- Output of an electromagnetic clutch: passes 200 N m from six sliding lugs to a steel gear.
- Datum: the face toward the magnet, z = 0.
- Lugs: every 60° from 0°, 11.85 mm wide, between radius 42 and 47.5 mm. They reach to z = 7 when released and z = 5.7 when driving. Play at the rim may be 0.3°.
- An armature rests on z = 0 when released. Three M4 shoulder screws, threaded 6 mm long, hold its springs at radius 30.5 mm, at 30°, 150° and 270°; 26 N each.
- Gear: 45 mm spigot, 6 mm long. The customer drills this piece for bolts and dowels.
- Magnetic flux must not reach the gear.
- Room: 110 mm diameter. Oil splash.
- 1,500 a year.

Brass C360 answers two needs at once: it keeps flux out of the steel gear, and the customer can drill it easily. I turn the plate from hollow bar, 95 mm across and 8 mm thick, with a 45 mm bore for the spigot.

Six slots, 12 mm wide, leave the lugs 0.15 mm of play. They are open at the rim, with flat floors 41 mm from the axis, 1 mm behind the middle of each lug. I mill them with the plate on edge, which gives square corners. Each lug presses with 750 N on about 5.5 x 5.7 mm, or 24 MPa.

The three M4 holes lie midway between slots and go right through, with countersunk mouths on the gear side. The other three sectors, with 18.5 mm between bore and slot floors, are left solid for the customer's holes.

The part in OpenSCAD (millimetres):

```openscad
// Drive plate.

$fn = 96;

OUTSIDE_D = 95;
EDGE = 0.3;  // broken edges
PLATE_T = 8;
PLATE_BORE = 45;  // H7; takes the gear's 45 mm spigot, which is to run true to the shaft within 0.05
LUGS = 6;
SLOT_W = 12;
SLOT_FLOOR = 41;
SCREWS = 3;
SCREW_CIRCLE = 61;
SCREW_ANGLE = 30;
SCREW_D = 4;
SCREW_SINK = 5.5;

eps = 0.01;

module plate() {
    ri = PLATE_BORE / 2;
    ro = OUTSIDE_D / 2;
    rotate_extrude($fn = 360)
        polygon([
            [ri + EDGE, 0],
            [ro - EDGE, 0],
            [ro, EDGE],
            [ro, PLATE_T - EDGE],
            [ro - EDGE, PLATE_T],
            [ri + EDGE, PLATE_T],
            [ri, PLATE_T - EDGE],
            [ri, EDGE]
        ]);
}

module slots() {
    for (i = [0 : LUGS - 1])
        rotate([0, 0, i * 360 / LUGS])
            translate([SLOT_FLOOR, -SLOT_W / 2, -eps])
                cube([SLOT_W, SLOT_W, PLATE_T + 2 * eps]);
}

// 90 degree countersunk hole, sunk from the top face
module screw_hole() {
    translate([0, 0, -eps])
        cylinder(d = SCREW_D, h = PLATE_T + 2 * eps);
    translate([0, 0, PLATE_T - SCREW_SINK / 2])
        cylinder(r1 = 0, r2 = SCREW_SINK / 2 + eps, h = SCREW_SINK / 2 + eps);
}

difference() {
    plate();
    slots();
    for (i = [0 : SCREWS - 1])
        rotate([0, 0, SCREW_ANGLE + i * 360 / SCREWS])
            translate([SCREW_CIRCLE / 2, 0, 0])
                screw_hole();
}
```
